The base bolts a wafer-cassette lift to an inspection station and carries all of it. Sizes in mm: x from the centreline, y back from the front, z up from the mounting face.
- Station: M8 screws at (0, 16) and (±84, 201).
- Drive: hangs from its flange at z = 42.5, M5 screws at (±62, 142.5) and (±62, 227.5). It is lowered in from above, 108 wide, y = 144 to 260; wires beside it reach x = −62 at y = 178.
- Uprights: against x = ±86, y = 0 to 51; M6 screws at (y, z) = (9.5, 32.5), (25.5, 11), (41.5, 32.5).
- Covers: M6 screws at (±77, 256), (±77, 279).
- Two wire pairs cross underneath, from front right to centre.
- A moving part stops at z = 50.5 over the right rear screw.
- Load: 150 N.
- 300 a year; sand castings can be bought, dies can't.

Milled from solid, a 192 × 291 × 42.5 mm blank would weigh 6.4 kg, and the drive's opening would turn much of it into chips. I have it sand-cast in A356, with 1° draft, and mill the seats and the wire groove.

Three feet 2.5 mm high touch the station, so the base can't rock. The drive sits on four raised pads. Its opening narrows with the draft to 111.5 mm at the underside, which still leaves about 1.8 mm beside the drive, and widens at y = 178 for the wires.

Two windows lighten the front. Diagonal ribs about 9 mm thick run from the front screw's boss to the sides, and side walls of about 12 mm take the uprights' threads.

The M8 heads sit 20.5 mm below the top face. On that face, an 8 mm head would come within 2 mm of the moving part. An 8 × 8 mm groove underneath takes the wire pairs across the front boss.

The part in build123d (millimetres):

```python
"""Base; z = 0 is the underside of its body, 2.5 above the mounting face."""

import math
from build123d import *

UP = (0, 0, 1)
SIDES = (-1, 1)
ON = (Align.CENTER, Align.CENTER, Align.MIN)
UNDER = (Align.CENTER, Align.CENTER, Align.MAX)
PITCH = {1.6: 0.35, 2: 0.4, 2.5: 0.45, 3: 0.5, 4: 0.7, 5: 0.8, 6: 1}
CLEAR = {2: 2.2, 2.5: 2.9, 3: 3.4, 4: 4.5, 5: 5.5, 6: 6.6, 8: 9}
BASE_T = 38
BASE_HALF = 86
BASE_D = 291
BASE_DRAFT = 1
BASE_EDGE_R = 1.5
BASE_OUTLINE = [(88, -4), (88, 55), (95, 112), (96, 228), (88, BASE_D)]  # right half
BASE_OPENING = [(17, 36.5), (72, 103), (72, 122), (56.5, 130), (56.5, 154), (66, 162), (66, 206), (56.5, 214), (56.5, 265)]  # right half
BASE_WINDOW = [(22, 8), (74.5, 8), (74.5, 53), (77.5, 58), (77.5, 71), (57, 71), (22, 29.5)]  # the wall is thicker where the upright's screws go in
BASE_CORNER_R, WINDOW_R, BASE_SIDE_R = 6, 8, 200
FRONT_MOUNT_Y, SIDE_MOUNT, FOOT_D, FOOT_H, FOOT_R = 16, (84, 201), 20, 2.5, 1.5  # three feet, each with an M8 bolt to the host
MOUNTS = [(0, FRONT_MOUNT_Y), *((s * SIDE_MOUNT[0], SIDE_MOUNT[1]) for s in SIDES)]
FRONT_SEAT_D, POCKET_W, POCKET_FLOOR, POCKET_DRAFT, POCKET_R, POCKET_LIP_R = 27, 25, 19, 3, 4, 4
MOUNT_T, SPOT_FACE_D = 17.5, 18
COVER_HOLES = [(s * 77, y) for s in SIDES for y in (256, 279)]  # M6, for the host
PAD_D, PAD_H, CAST_STOCK = 20, 2, 3
BASE_CHAMFER = 0.5  # on the milled edges that a hand or a wire meets
WIRE_GROOVE_ENDS, WIRE_GROOVE_W, WIRE_GROOVE_DEPTH = [(5, 43), (33, 15)], 8, 8
UPRIGHT_T = 15.5
UPRIGHT_D = 51
FRAME_HALF = BASE_HALF + UPRIGHT_T
UPRIGHT_SCREWS = [(9.5, 30), (25.5, 8.5), (41.5, 30)]
COLUMN_Y = 178
FLANGE_SCREWS = [(s * 62, y) for s in SIDES for y in (-35.5, 49.5)]
PADS = [(x, COLUMN_Y + y) for x, y in FLANGE_SCREWS]


def seats(points, way):
    """Places on a face that looks along way."""
    return [Plane(origin=point, z_dir=way).location for point in points]


def level(points, z):
    return [(x, y, z) for x, y in points]


def both_halves(half):
    return half + [(-x, y) for x, y in reversed(half)]


def slab(x, y, z, mode=Mode.ADD):
    """A box between limits."""
    with Locations((sum(x) / 2, sum(y) / 2, sum(z) / 2)):
        Box(abs(x[1] - x[0]), abs(y[1] - y[0]), abs(z[1] - z[0]), mode=mode)


def about(width):
    return -width / 2, width / 2


def drilled(points, way, diameter, depth):
    with Locations(*seats(points, way)):
        Cylinder(diameter / 2, depth, align=UNDER, mode=Mode.SUBTRACT)


def tapped(points, way, thread, depth):
    """Threads of a given depth, with the core hole three pitches deeper; the uprights' holes come out in the windows."""
    drilled(points, way, thread, depth)
    drilled(points, way, thread - PITCH[thread], depth + 3 * PITCH[thread])


def base_casting():
    """Before its feet, pads and seats are milled; drafted both ways from the underside."""
    top = BASE_T + PAD_H + CAST_STOCK
    with BuildPart() as openings:
        with BuildSketch() as windows:
            Polygon(*BASE_WINDOW, align=None)
            fillet(windows.vertices(), WINDOW_R)
            mirror(about=Plane.YZ)
        with BuildSketch() as well:
            Polygon(*both_halves(BASE_OPENING), align=None)
            fillet(well.vertices(), BASE_CORNER_R)
        extrude(amount=top, taper=BASE_DRAFT)
    with BuildPart() as pockets:
        with BuildSketch(Plane.XY.offset(BASE_T)):
            with Locations(*[(s * (SIDE_MOUNT[0] + POCKET_W / 2), SIDE_MOUNT[1]) for s in SIDES]):
                SlotCenterToCenter(POCKET_W, POCKET_W + 2 * (BASE_T - POCKET_FLOOR) * math.tan(math.radians(POCKET_DRAFT)))
        extrude(amount=POCKET_FLOOR - BASE_T, taper=POCKET_DRAFT)
        fillet(pockets.edges().group_by(Axis.Z)[0], POCKET_R)
    with BuildPart() as casting:
        with BuildSketch() as outline:
            Polygon(*both_halves(BASE_OUTLINE), align=None)
            fillet(outline.vertices().filter_by_position(Axis.Y, 1, BASE_D - 1), BASE_SIDE_R)
            fillet(outline.vertices().group_by(Axis.Y)[-1], BASE_CORNER_R)
        extrude(amount=BASE_T, taper=BASE_DRAFT)
        add(pockets.part, mode=Mode.SUBTRACT)
        fillet(casting.edges(Select.NEW).filter_by_position(Axis.Z, 0, BASE_T - 1), POCKET_LIP_R)
        fillet(casting.edges().group_by(Axis.Z)[-1].filter_by_position(Axis.Y, 1, BASE_D), BASE_EDGE_R)
        with Locations(*level(MOUNTS, 0)):
            Cone(FOOT_D / 2 - 0.5, FOOT_D / 2, FOOT_H + CAST_STOCK, align=UNDER)
        fillet(casting.edges(Select.LAST).filter_by(GeomType.CIRCLE).group_by(Axis.Z)[-1], FOOT_R)
        with Locations(*level(PADS, BASE_T)):
            Cone(PAD_D / 2 + PAD_H, PAD_D / 2 - CAST_STOCK, top - BASE_T, align=ON)
        with Locations(Location((0, 0, top), (0, 180, 0))):
            add(openings.part, mode=Mode.SUBTRACT)
    return casting.part


casting, mounts = base_casting(), level(MOUNTS, BASE_T)
with BuildPart() as base:
    add(casting)
    split(bisect_by=Plane.XY.offset(-FOOT_H), keep=Keep.TOP)
    split(bisect_by=Plane.XY.offset(BASE_T + PAD_H), keep=Keep.BOTTOM)
    slab(about(2 * FRAME_HALF), (-5, 0), (0, BASE_T), Mode.SUBTRACT)
    for s in SIDES:
        slab((s * BASE_HALF, s * FRAME_HALF), (0, UPRIGHT_D), (0, BASE_T), Mode.SUBTRACT)
        tapped([(s * BASE_HALF, y, z) for y, z in UPRIGHT_SCREWS], (s, 0, 0), 6, 12.5)
    chamfer(base.edges().filter_by(Axis.X).group_by(Axis.Y)[0], BASE_CHAMFER)
    with BuildSketch():
        SlotArc(Edge.make_line(*WIRE_GROOVE_ENDS), WIRE_GROOVE_W)
    extrude(amount=WIRE_GROOVE_DEPTH, mode=Mode.SUBTRACT)
    with BuildSketch():
        SlotArc(Edge.make_line(*WIRE_GROOVE_ENDS), WIRE_GROOVE_W + 2 * BASE_CHAMFER)
    extrude(amount=BASE_CHAMFER, taper=45, mode=Mode.SUBTRACT)
    drilled(mounts[:1], UP, FRONT_SEAT_D, BASE_T - MOUNT_T)
    chamfer(base.edges(Select.LAST).filter_by(GeomType.CIRCLE).group_by(Axis.Z)[-1], BASE_CHAMFER)
    drilled(mounts[1:], UP, SPOT_FACE_D, BASE_T - MOUNT_T)
    drilled(mounts, UP, CLEAR[8], BASE_T + FOOT_H)
    chamfer(base.edges().group_by(Axis.Z)[0], BASE_CHAMFER)
    tapped(level(PADS, BASE_T + PAD_H), UP, 5, 12)
    tapped(level(COVER_HOLES, BASE_T), UP, 6, 14)

result = base.part
```
